This is the middle phase's main busbar in the first transport group of a switchboard: 1,443 A continuous, rated 1,600 A, at 35 °C. Hold it to 2 A/mm². In a fault, 105 kA peak flows, and the other two phases lie 185 mm above and below.

Datum: x from the board's left end, heights from the bar's axis.

- Supports behind the bar: one M8 bolt each, at x 83.5, 600 and 1,083.5, height 0.
- Copper angles on its front face, from the main breaker and to the feeders: two M12 bolts each, at x 270 and 662.5, heights ±20. Contact faces are 80 high.
- Joint to the next length: a tapped plate behind the bar, M12 at x 1,299, heights ±20. The next bar begins at x 1,321.
- Frame steel ends at x 14. Keep 14 mm from it.

200 boards a year, one bar in each.

Current sets the section, and the fault then decides which way the bar should stand. At 2 A/mm², 1,600 A needs 800 mm², so I take drawn copper bar, 80 x 10. At 1,443 A it runs at 1.8.

The bar stands on edge. The phases lie above one another, so the fault bends it across its 80 mm width, its stiff way. The force is 0.87 x 0.2 x 105² / 185 = 10.4 N/mm. The longest span is 516.5 mm. The worst place is the bolt pair at x 270, where a simple beam has 320 N m. Less its two holes, the section has a modulus of 7,860 mm³, which gives 41 N/mm².

The bar is only sawn and drilled. It runs from x 50 to 1,319, 36 mm clear of the frame and 2 mm short of the next length. Holes of 13.5 for M12 and 9 for M8 take up the frame's tolerances. All threads lie in the neighbours.

The model, in CadQuery:

```python
"""Main bar L2 short."""

import cadquery as cq

NARROW = 425
CELL_BAY = 575
LEFT = {"incomer": 0, "feeder": NARROW}
MIDDLE = {"incomer": NARROW / 2, "feeder": LEFT["feeder"] + CELL_BAY / 2}  # of each section's first bay
BAR = 10
MAIN_WIDTH = 80
BAR_EDGE = 1  # the edge radius of drawn copper bar, EN 13601
BAR_START, BAR_SPLIT = 50, 1320
SUPPORT_X = {NARROW: -129, CELL_BAY: -112.5}  # from each bay's middle
BOLT_HOLE = 13.5
BOLT_PAIR = 40
LINK_BOLT_X = 45
RISER_X = (-195, -95, 5)
LINK_X = (-72.5, 12.5, 97.5)

# The left edge and width of every bay along this length
BAYS = [(LEFT["incomer"], NARROW), (LEFT["feeder"], CELL_BAY), (LEFT["feeder"] + CELL_BAY, NARROW)]
MAIN_HOLDS = [left + bay / 2 + SUPPORT_X[bay] for left, bay in BAYS]

phase = 1

riser_taps = [MIDDLE["incomer"] + LINK_X[phase], MIDDLE["feeder"] + RISER_X[phase]]
bolt_x = [x + LINK_BOLT_X for x in riser_taps] + [BAR_SPLIT - 42 / 2]

# The origin is the bar's left end
result = (
    cq.Workplane("XY")
    .box(BAR_SPLIT - 1 - BAR_START, BAR, MAIN_WIDTH, centered=(False, False, True))
    .edges("|X")
    .fillet(BAR_EDGE)
    .faces("<Y")
    .workplane(origin=(0, 0, 0))
    .pushPoints([(x - BAR_START, 0) for x in MAIN_HOLDS])
    .hole(9)
    .pushPoints([(x - BAR_START, z) for x in bolt_x for z in (-BOLT_PAIR / 2, BOLT_PAIR / 2)])
    .hole(BOLT_HOLE)
)
```
